- Closes the right side of a wafer probe station's base and supports the shaft of a stage knob where it comes out.
- Origin: the middle of the opening; y to the rear, z up.
- Opening: 438 long between the corner posts' edges, 67 high between floor plate and deck. Behind each edge the post is set back 3 mm, with M3 threads at y ±211, z ±23.5. The outside is to be flush.
- Shaft: 5 mm, at y -60, z -6.5, in a flanged plastic bush 7 outside and 5 long, of which the flange (11 × 1) is outside.
- Load: 100 N sideways on the knob, 145 from the shaft's inner bearing, with the bush at 120: 100 × 145 / 120 = 121 N on the bush.
- The wall goes on after the deck, over the shaft's end.
- Bench use indoors; 60 a year.

The posts' steps are 3 deep, so a flat 3 mm sheet comes out flush and needs no bends. Laser cutting suits sixty a year, as it needs no tool. I use 5052-H32, anodised black.

The sheet is 437.6 × 66.6, which leaves a 0.2 seam on every side. Four M3 screws are countersunk, so their heads lie flush.

The hole for the bush is 7 mm. It is reamed after cutting, because the bush is a press fit. Its sleeve is 4 long, so it passes right through the sheet, and the flange rests outside.

A sideways push on the knob loads the sheet in its own plane, where it is stiff. On the hole's edge it gives 121 / (7 × 3) = 5.8 MPa, so the wall needs no thicker boss there.

CAD program (build123d, mm):

```python
"""Right wall. From the middle of the opening x runs to the rear and y up; z points outward, from the outer face."""

from build123d import *

UP = (0, 0, 1)
DOWN = (0, 0, -1)
RIGHT = (1, 0, 0)
CLEARANCE = {2: 2.4, 2.5: 2.9, 3: 3.4, 4: 4.5, 5: 5.5, 6: 6.6}
SUNK_HEAD = 2.24  # ISO 10642, times the thread
BASE_D = 468
FOOT_H = 10
FLOOR_T = 8
WALL_H = 67
SHEET_T, SEAM = 3, 0.2  # the wall's thickness, and the gap at its edges
SHEET_SCREW_EDGE = 10  # from the top and bottom of the opening
FLOOR_Z = FOOT_H + FLOOR_T
WALL_Z = FLOOR_Z + WALL_H / 2
POST_FACE = 15
POST_SCREW = 23
WALL_BUSH_D = 7
X_SCREW_Y, SCREW_RISE = -60, 27  # the knob's shaft, the end of a lead screw, lies SCREW_RISE over the floor plate
X_SCREW_Z = FLOOR_Z + SCREW_RISE


def facing(way, *points):
    """A place at each point, its z along way; on upright faces its y points up."""
    x_dir = RIGHT if way in (UP, DOWN) else Vector(UP).cross(Vector(way))
    return [Plane(point, x_dir, way).location for point in points]


def square(x, y, z=0):
    """Four points, counter-clockwise from the upper rear, as seen from outside."""
    return [(x, y, z), (-x, y, z), (-x, -y, z), (x, -y, z)]


def rod(d, z0, z1, mode=Mode.ADD):
    with Locations((0, 0, (z0 + z1) / 2)):
        Cylinder(d / 2, z1 - z0, mode=mode)


def drilled(d, depth, places):
    with Locations(*places):
        rod(d, -depth, 0, Mode.SUBTRACT)


def countersunk(m, depth, places):
    drilled(CLEARANCE[m], depth, places)
    with Locations(*places):
        Cone(m / 2, SUNK_HEAD * m / 2, (SUNK_HEAD - 1) * m / 2, align=(Align.CENTER, Align.CENTER, Align.MAX), mode=Mode.SUBTRACT)


def wall_screws(span):
    return facing(UP, *square(span / 2 - POST_SCREW, WALL_H / 2 - SHEET_SCREW_EDGE))


def wall_sheet(span):
    """A wall of the base, its outer face on z = 0."""
    Box(span - 2 * (POST_FACE + SEAM), WALL_H - 2 * SEAM, SHEET_T, align=(Align.CENTER, Align.CENTER, Align.MAX))
    countersunk(3, SHEET_T, wall_screws(span))


with BuildPart() as wall:
    wall_sheet(BASE_D)
    drilled(WALL_BUSH_D, SHEET_T, [Pos(X_SCREW_Y, X_SCREW_Z - WALL_Z)])

result = wall.part
```
